This part joins the rail frame of a moulding take-out tool to the robot's wrist; 100 are needed a year, for dry shops. Measured from the centre of the wrist face, the wrist has four M6 screws on a 60 mm square and 6 mm dowels at x, y = -30, 0 and 30, 10, while two 25 mm square rails run along x at y = ±50, undersides at z = 30, each with a 6.2 mm groove for M4 slot nuts. Between the rails, hose elbows come down to z = 22.75 and a gripper's foot to z = 12, a driver from the wrist side must reach M4 screws with 9 mm washers at x = 0, y = 20.5 and 31.5, and the tool pushes with up to 67 N in any direction, 167 mm above the wrist face.

The rails must stand 30 mm up, yet the space between them must be free down to 12 mm. So I mill a 10 mm plate, 100 x 125 mm, with a 20 mm post at each corner, from one block of 6061. Loose spacers would add joints and errors.

Each post carries a key 6.1 mm wide, which squares the rail in its 6.2 mm groove. Posts, keys and dowel holes are cut in one set-up, so the rails stay true to the wrist. The offset dowel lets the tool go on one way only.

An M4 screw rises through each post. Its head lies in a 5 mm counterbore, clear of the wrist face. The worst moment is 67 x 0.167 = 11 N m; over the 86 mm between the screws along a rail that is 130 N on two of them.

A 30 x 74 mm window lets the driver through, also when the gripper is moved along y.

CAD program (CadQuery, mm):

```python
"""Robot plate."""

import cadquery as cq

UP = (True, True, False)
M4_CLEAR = 4.5
M4_HEAD_CLEAR = 7.5
RAIL = 25
GROOVE = 6.2
PLATE_W, PLATE_T, POST_H = 100, 10, 20  # on posts, so that the hose elbows and the gripper's foot clear the plate
CROSS_PITCH = 100
PLATE_L = CROSS_PITCH + RAIL
RAILS_Z = PLATE_T + POST_H
PLATE_R, PLATE_SCREW_PITCH, PLATE_BORE_DEPTH = 5, 86, 5
WRIST_PITCH, WRIST_THREAD, WRIST_DOWEL, DOWEL_OFFSET = 60, 6, 6, 10
WRIST_DOWELS = [(-WRIST_PITCH / 2, 0), (WRIST_PITCH / 2, DOWEL_OFFSET)]  # the tool goes on one way only
WINDOW_L, WINDOW_W = 74, 30  # a driver reaches the screws of the gripper's bracket
POST_GAP, KEY_L, KEY_W, KEY_H, KEY_LEAD_IN = 52, 10, GROOVE - 0.1, 3, 0.5  # a key on each post stands in the rail's groove
KEY_PITCH = POST_GAP + KEY_L

window = cq.Workplane("XY").slot2D(WINDOW_L, WINDOW_W, 90).extrude(RAILS_Z)
plate_top = cq.Workplane("XY", origin=(0, 0, PLATE_T))
keys = (
    cq.Workplane("XY", origin=(0, 0, RAILS_Z))
    .rarray(KEY_PITCH, CROSS_PITCH, 2, 2)
    .box(KEY_L, KEY_W, KEY_H, centered=UP)
)

plate = (
    cq.Workplane("XY")
    .box(PLATE_W, PLATE_L, RAILS_Z, centered=UP)
    .edges("|Z")
    .fillet(PLATE_R)
    .cut(window)
    # leaves the four posts
    .cut(plate_top.box(POST_GAP, PLATE_L, POST_H, centered=UP, combine=False))
    .cut(plate_top.box(PLATE_W, CROSS_PITCH - RAIL, POST_H, centered=UP, combine=False))
    .union(keys)
    .faces(">Z")
    .edges()
    .chamfer(KEY_LEAD_IN)
)
plate = (
    plate.copyWorkplane(cq.Workplane("XY", origin=(0, 0, PLATE_T)))
    .rarray(WRIST_PITCH, WRIST_PITCH, 2, 2)
    .hole(WRIST_THREAD)
)
plate = (
    plate.copyWorkplane(cq.Workplane("XY", origin=(0, 0, PLATE_T)))
    .pushPoints(WRIST_DOWELS)
    .hole(WRIST_DOWEL)
)
plate = (
    plate.copyWorkplane(cq.Workplane("YX"))
    .rarray(CROSS_PITCH, PLATE_SCREW_PITCH, 2, 2)
    .cboreHole(M4_CLEAR, M4_HEAD_CLEAR, PLATE_BORE_DEPTH)
)

result = plate
```
